- Supports the panels and clamping tracks of a router's vacuum table, across its width.
- Datum: the table's centre line; heights from the floor.
- Ends: steel side tubes, inner faces 585 mm to each side; spine tubes meet its centre.
- Height: from the bed at 635 mm to the panels at 735 mm.
- Panels take M4 screws 25.5, 289.5 and 340.5 mm to either side of centre. Tracks take M4 screws at the centre and 315 mm to either side.
- Screw rows are 426 mm apart along the table, but the two rows at its middle are only 60 mm apart, and each needs a member of its own.
- Load: 300 kg spread over the table's 2,676 mm length and eight members. Those with 426 mm to the next on both sides take the most, about 480 N each. Or 300 N of cutting force at one point.
- The table is planed flat after assembly and should then sag only a few hundredths of a millimetre.
- Wood dust. 900 a year.

What counts here is sag, within a height of 100 mm. A 60 × 100 × 4 mm S235 tube stands on edge and uses all of it. It is sawn to 1,170 mm, welded between the side tubes, stress-relieved with the bed, tapped and painted.

- **Sag:** I is 1.55 × 10⁶ mm⁴, with the rounded corners. The spread load gives 5 × 480 × 1,170³ / (384 × 210,000 × 1.55 × 10⁶) = 0.03 mm. A 300 N push at mid-span gives 0.03 mm.
- **60 mm wide:** at the table's middle two tubes lie side by side, each with its screw row on its own centre line. A wider tube would not fit there.
- **Nine M4 threads in the top wall:** six hold panels and three hold tracks. The 4 mm wall gives nearly six turns, so no nuts are needed inside a closed tube. They are tapped after welding and stress relief, so they stay in line from tube to tube. Only one is drilled small beforehand, to let hot air out.
- **Same pattern both ways:** the holes are symmetrical, so one piece serves all six places and can be welded in either way round.

CAD program (CadQuery, mm):

```python
"""Table cross tube, about its own middle: x = 0 on the table's centre line, z = 0 at 685 mm from the floor."""

import cadquery as cq


def pair(reach, about=0):
    return (about - reach, about + reach)


def row(first, step, count):
    return tuple(first + step * k for k in range(count))


TABLE_TUBE = (60, 100, 4)
TRACK_X = row(-445, 315, 5)
TRACK_WIDTH = 30
TABLE_X = (TRACK_X[0] - TRACK_WIDTH / 2, TRACK_X[-1] + TRACK_WIDTH / 2)
TABLE_WIDTH = TABLE_X[1] - TABLE_X[0]
TABLE_MID = TRACK_X[2]
PANEL_X = tuple((a + b) / 2 for a, b in zip(TRACK_X, TRACK_X[1:]))
TABLE_HOLES = [x + u for x in PANEL_X for u in pair(132)]


def tube(section, length):
    """Rectangular hollow section along x, about the origin."""
    w, h, wall = section
    bore = cq.Workplane("XY").box(length, w - 2 * wall, h - 2 * wall).edges("|X").fillet(0.6 * wall)
    return cq.Workplane("XY").box(length, w, h).edges("|X").fillet(1.6 * wall).cut(bore)


length = TABLE_WIDTH - 2 * TABLE_TUBE[0]

# The screw holes of the panels and tracks that fall on the member
taps = [(x - TABLE_MID, 0) for x in TABLE_HOLES + list(TRACK_X) if abs(x - TABLE_MID) < length / 2]

result = (
    tube(TABLE_TUBE, length)
    .faces(">Z")
    .workplane(origin=(0, 0, 0))
    .pushPoints(taps)
    .hole(4, TABLE_TUBE[2])
)
```
